A thumb lever under a drone's slide-in battery keeps the pack in its bay. Depths are below the belly; angles are seen from above, anticlockwise from the tail.

On the pack:
- Pivot pin 4.5 mm across; an O-ring and a flanged screw hold the lever from below, at depth 4.6 mm.
- Stop block: radii 3.5 to 6.2 mm, 60° wide about 0°, to depth 2.1 mm.
- Cam: outer radius 7.3 mm, 79° wide about −45°, to depth 2.1 mm.

On the hull:
- Catch: radii 7.0 to 9.1 mm, 50° wide about 180°, to depth 2.0 mm.

The lever turns 90° between locked and free, clicks at both ends and must not creep under vibration. The 110 g pack pulls toward the tail with 5.4 N in a 5 g landing. Use is outdoors, over hundreds of turns. 30,000 a year.

The click needs a spring that lasts, and acetal lets it be moulded as part of the lever.

A finger at radii 9.5 to 11.5 mm stands 0.4 mm on the nose side of the catch and overlaps it by 1.6 mm in height. The pack's 5.4 N acts about 1.2 mm above its root and bends it with only 1 MPa. A quarter turn swings it clear.

A pocket 150° wide runs over the 60° stop block, which leaves 90° of travel.

The spring arm is 10 mm long and 1.6 mm thick. Its nose rides at radius 6.8 mm, so the cam lifts it 0.5 mm: a strain of 1.5 × 1.6 × 0.5 / 10² = 1.2 % and a force of about 6 N. With 45° flanks, at least 40 N·mm is needed to leave either end. The 4.75 mm bore turns freely on the pin, and a small ridge below gives the thumb a hold.

Each click stretches the inner side of the arm and of its root. Acetal is notch-sensitive, and a sharp inner corner can more than double the 1.2 % there, so the arm might crack long before its hundreds of turns are over. The gap beside the arm therefore ends in a radius of 0.8 mm, half the arm's thickness, where the arm meets its root. A second such radius leads the root toward the lever's plate, but the gap is only 1.3 mm wide, so the plate's edge cuts it short and leaves a blunt corner of about 115°. That corner remains a weak spot, though the root is 2.2 mm thick there and, the corner's own effect aside, stretches less than the arm: 1.2 × 1.09 × (1.6 / 2.2)² = 0.7 %, where 1.09 is for the longer lever to the root's middle.

CAD program (CadQuery, mm):

```python
"""Battery lock. A quarter-turn lever under the end cap; its finger hooks before the catch on the belly.

Drawn locked. The origin lies on the pivot's axis in the lever's underside, 4.6 mm below the belly; z points up, x to the tail.
"""

import math
import cadquery as cq

BELLY = 47
DRAFT = 1
LOCK_Z = 42.4
LOCK_THICK = 2.2
LOCK_TURN = 90
LOCK_PIVOT = 4.5
LOCK_HUB = 5.5
FINGER, FINGER_ARC, STOP_ARC, LOCK_PLAY = (9.5, 11.5), 50, 60, 0.4
DETENT_R = 6.8
DETENT_FLANK = 45
DETENT_ARM = (10, 1.6, 4.4)


def cone(at, z, d, to, draft=DRAFT):
    """A drafted post or core pin: d across at z, and growing from there to the height 'to' (shrinking, if the draft is negative)."""
    high = abs(to - z)
    grown = d / 2 + high * math.tan(math.radians(draft))
    return cq.Workplane(obj=cq.Solid.makeCone(d / 2, grown, high, cq.Vector(at[0], at[1], z), cq.Vector(0, 0, to - z)))


def rib(x, y, z, long, wide, to, draft=DRAFT):
    """A drafted block: long by wide at z, and growing from there to the height 'to'."""
    grow = 2 * abs(to - z) * math.tan(math.radians(draft))
    return (
        cq.Workplane("XY", origin=(x, y, z))
        .rect(long, wide)
        .workplane(offset=to - z)
        .rect(long + grow, wide + grow)
        .loft(ruled=True)
    )


def sector(inner, outer, middle, angle, z, to):
    """A piece of a ring about the z axis, which tapers from z to the height 'to'."""
    rays = [math.radians(middle + angle * k / 2) for k in (-1, 0, 1)]
    near, far = [[(r * math.cos(a), r * math.sin(a)) for a in rays] for r in (inner, outer)]
    return (
        cq.Workplane("XY", origin=(0, 0, z))
        .moveTo(*near[0])
        .lineTo(*far[0])
        .threePointArc(far[1], far[2])
        .lineTo(*near[2])
        .threePointArc(near[1], near[0])
        .close()
        .extrude(to - z, taper=DRAFT)
    )


top, (long, thick, high), side = BELLY - LOCK_Z, DETENT_ARM, -DETENT_R - 0.3
bend = thick / 2  # radius at both ends of the root's inner side, which each click stretches
ledge = side + 2 * bend + 0.1  # lies within the plate, so that the second radius runs into its edge
flank = math.tan(math.radians(DETENT_FLANK))
foot = 0.2 + (thick + 0.3) / flank
nose = [(0.2, -DETENT_R), (-0.2, -DETENT_R), (-foot, side - thick), (foot, side - thick)]

# the detent's spring arm, on its root
outline = cq.Wire.makePolygon(
    [
        cq.Vector(x, y, 0)
        for x, y in [
            (-long - 2, side - thick),
            nose[3],
            nose[0],
            nose[1],
            (-0.2 - 0.3 / flank, side),
            (-long, side),
            (-long, ledge),
            (-long + 1, ledge),
            (-long + 1, -3),
            (-long - 2, -3),
        ]
    ],
    close=True,
)
outline = outline.fillet2D(bend, [v for v in outline.Vertices() if abs(v.X + long) < 1e-6])
narrowed = outline.offset2D(-high * math.tan(math.radians(0.6)), "intersection")[0]
arm = cq.Solid.makeLoft(
    [
        outline.moved(cq.Location(cq.Vector(0, 0, LOCK_THICK))),
        narrowed.moved(cq.Location(cq.Vector(0, 0, LOCK_THICK - high))),
    ],
    True,
)

plate = cq.Sketch().rect(20.4, 2 * LOCK_HUB + 0.6).vertices().fillet(3)
lock = (
    cq.Workplane("XY", origin=(-1.6, 0, LOCK_THICK))
    .placeSketch(plate)
    .extrude(-LOCK_THICK, taper=DRAFT)
    .union(sector(*FINGER, 180, FINGER_ARC, LOCK_THICK, top - LOCK_PLAY))
    .union(cone((0, 0), top, 2 * LOCK_HUB, LOCK_THICK))
    .cut(sector(LOCK_HUB - 2.3, LOCK_HUB + 1, -LOCK_TURN / 2, STOP_ARC + LOCK_TURN, top + 0.5, LOCK_THICK))
    .union(rib(6.5, 0, -2.5, 3.4, 2, 0))
    .union(cq.Workplane(obj=arm))
    .union(cq.Workplane("XY", origin=(0, 0, LOCK_THICK)).polyline(nose).close().extrude(top - LOCK_PLAY - LOCK_THICK))
    .cut(cone((0, 0), 0, LOCK_PIVOT + 0.25, top, 0.5))
)

result = lock
```
